A pool cleaner is some 24 N too heavy under water, and should keep only 1 to 4 N. It needs about 20 N of lift, high up and centred about 50 mm toward the cable, where the gearmotor hangs. Datum: the middle of the chassis deck's top, -x toward the cable, y toward the rollers.

- Deck: about 245 mm wide in y. The chassis walls drop from its edges, and lean out by 1° on the way down.
- On the deck: a pump duct and nozzle, 75 mm across; four cones at (±90, ±75), 16 mm across and 24 mm high; screw heads at (±104, ±24), 3.5 mm high.
- Roller tops: 46 mm below the deck at y = ±180.
- Cover above: about 44 mm over the deck near the middle, 34 mm at x = ±146, 20 mm at y = ±149, sloping to 17 mm below the deck at y = ±182. Its side walls stand at y = ±187 and x = ±194, and meet in round corners of 67 mm radius. Its outlet well, 106 mm across, reaches down to +31, and to +25 within 49 mm of its middle. Posts with ribs, 22 mm across in x, come down onto the cones.
- Depth 2.5 m; 5,000 a year.

Twenty newtons of lift takes about 2.1 litres, and the room for it is an awkward hollow between deck and cover. I fill that hollow with one moulded block of closed-cell foam. A hollow plastic tank could crack, and one leak would leave the robot up to 24 N heavy.

The block is an arched saddle over the deck, up to 37 mm high. A skirt hangs down past the chassis over each roller and ends 9 mm above the brush. The skirts add volume where the deck has no height to spare.

The foam runs from x = -180 to +55 only. That puts its lift on the gearmotor's side and keeps the heel small.

Holes fit over two of the cones and locate it, with lead-ins at their feet. The cover's posts and well keep it down, so it needs no glue or screws. The remaining weight and heel need a trial in a tank.

The model, in CadQuery:

```python
"""Float. z = 0 is the pool's floor; the deck's top, the brief's datum, lies at z = 150."""

import math
import cadquery as cq

COVER_WALL = 3
WELL_R = 50
WELL_Z = 184
COVER_POST = (90, 75)
CHASSIS_X = 158
CHASSIS_Y = 125
CHASSIS_Z = 17
DECK_Z = 150
DUCT_R = 33
DUCT_WALL = 2.5
CHASSIS_DRAFT = 1
CONE_D = 16
CONE_H = 24
DECK_FILLET = 1.5
FLOAT_X, FLOAT_Y, FLOAT_R, FLOAT_Z, FLOAT_PLAY, FLOAT_DRAFT = (-146, 55), 149, 24, 113, 2, 1.5
FLOAT_TOP, FLOAT_ARCH, FLOAT_KNEE, FLOAT_SLOPE = 187, 23, -65, 6
FLOAT_SKIRT_X, FLOAT_SKIRT_Y, FLOAT_SKIRT_R, FLOAT_SKIRT_TOP, FLOAT_SHOULDER = -180, 182, 56, 126, 30
MOUNT_AT = (104, 24)


def lean(height, angle):
    """How far a face at that angle runs out over a height."""
    return height * math.tan(math.radians(angle))


def polar(r, angle):
    return r * math.cos(math.radians(angle)), r * math.sin(math.radians(angle))


def pin(d, z0, z1, draft):
    """A round boss or core pin, d across at z0, that narrows toward z1."""
    return (
        cq.Workplane("XZ")
        .polyline([(0, z0), (d / 2, z0), (d / 2 - lean(abs(z1 - z0), draft), z1), (0, z1)])
        .close()
        .revolve(360, (0, 0, 0), (0, 1, 0))
    )


CONE_TOP = DECK_Z + CONE_H


def float_plan(left, half, radius):
    """The float's outline, with round corners on the cable's side."""
    right = FLOAT_X[1]
    return (
        cq.Sketch()
        .polygon([(left, -half), (right, -half), (right, half), (left, half), (left, -half)])
        .vertices("<X")
        .fillet(radius)
    )


def float_hollows():
    """Room in the float's underside for the chassis with its duct and cones, and for the motor box's screws."""
    width = 2 * (CHASSIS_Y - lean(FLOAT_Z - CHASSIS_Z, CHASSIS_DRAFT) + FLOAT_PLAY)
    room = (
        cq.Workplane("XY", origin=(0, 0, FLOAT_Z))
        .rect(4 * CHASSIS_X, width)
        .extrude(DECK_Z - FLOAT_Z, taper=2 * FLOAT_DRAFT)
        .union(pin(2 * (DUCT_R + DUCT_WALL + 3.5), DECK_Z, CONE_TOP - 1, FLOAT_DRAFT))
    )
    for side in (-1, 1):
        post = (-COVER_POST[0], side * COVER_POST[1], 0)  # with a lead-in, which clears the cone's fillet
        room = room.union(pin(CONE_D + 0.2, DECK_Z, CONE_TOP, FLOAT_DRAFT).translate(post))
        room = room.union(pin(CONE_D + 2 * DECK_FILLET + 0.2, DECK_Z, DECK_Z + 2 * DECK_FILLET, 45).translate(post))
        room = room.union(pin(13, DECK_Z, DECK_Z + 5, 3).translate((-MOUNT_AT[0], side * MOUNT_AT[1], 0)))
    return room


def make_float():
    """An arched saddle of foam on the deck, with a skirt over each roller. Two posts of the cover and its well keep it down."""
    ledge, outer = WELL_Z - COVER_WALL - 0.3, WELL_R + COVER_WALL + 4
    base = cq.Workplane("XY", origin=(0, 0, FLOAT_Z))
    saddle = base.placeSketch(float_plan(FLOAT_X[0], FLOAT_Y, FLOAT_R)).extrude(FLOAT_TOP - FLOAT_Z + 1, taper=FLOAT_DRAFT)

    arch = (
        cq.Workplane("YZ", origin=(FLOAT_KNEE, 0, 0))
        .moveTo(-FLOAT_Y, FLOAT_TOP - FLOAT_ARCH)
        .threePointArc((0, FLOAT_TOP), (FLOAT_Y, FLOAT_TOP - FLOAT_ARCH))
        .lineTo(FLOAT_Y, FLOAT_TOP + FLOAT_ARCH)
        .lineTo(-FLOAT_Y, FLOAT_TOP + FLOAT_ARCH)
        .close()
    )
    over = cq.Face.makeFromWires(arch.val())
    for way in ((1, 0, 0), (-1, 0, -lean(1, FLOAT_SLOPE))):  # level on the right, falling with the crown on the left
        saddle = saddle.cut(cq.Workplane(obj=cq.Solid.extrudeLinear(over, cq.Vector(*way) * (2 * CHASSIS_X))))

    skirts = (
        cq.Workplane("XY", origin=(0, 0, FLOAT_Z))
        .placeSketch(float_plan(FLOAT_SKIRT_X, FLOAT_SKIRT_Y, FLOAT_SKIRT_R))
        .extrude(DECK_Z - FLOAT_Z - 2, taper=FLOAT_DRAFT)
    )
    for angle in (90, 135, 180, 225, 270):  # under the cover's shoulder
        x, y = polar(1, angle)
        edge = (
            FLOAT_SKIRT_X + FLOAT_SKIRT_R + x * FLOAT_SKIRT_R,
            math.copysign(FLOAT_SKIRT_Y - FLOAT_SKIRT_R, y) + y * FLOAT_SKIRT_R,
            FLOAT_SKIRT_TOP,
        )
        slope = lean(1, FLOAT_SHOULDER)
        shoulder = cq.Plane(origin=edge, xDir=(-y, x, 0), normal=(x * slope, y * slope, 1))
        skirts = skirts.cut(cq.Workplane(shoulder).rect(1000, 1000).extrude(100))

    saddle = saddle.union(skirts).cut(float_hollows())
    for radius, floor in ((WELL_R, CONE_TOP - 1), (outer, ledge)):  # room for the cap and the well, open to the right
        saddle = saddle.cut(
            cq.Workplane("XY", origin=(radius, 0, floor))
            .slot2D(4 * radius, 2 * radius)
            .extrude(FLOAT_TOP + 1 - floor, taper=-FLOAT_DRAFT)
        )
    for side in (-1, 1):
        saddle = saddle.cut(pin(CONE_D + 11, FLOAT_TOP, CONE_TOP, 3).translate((-COVER_POST[0], side * COVER_POST[1], 0)))
    return saddle


result = make_float()
```
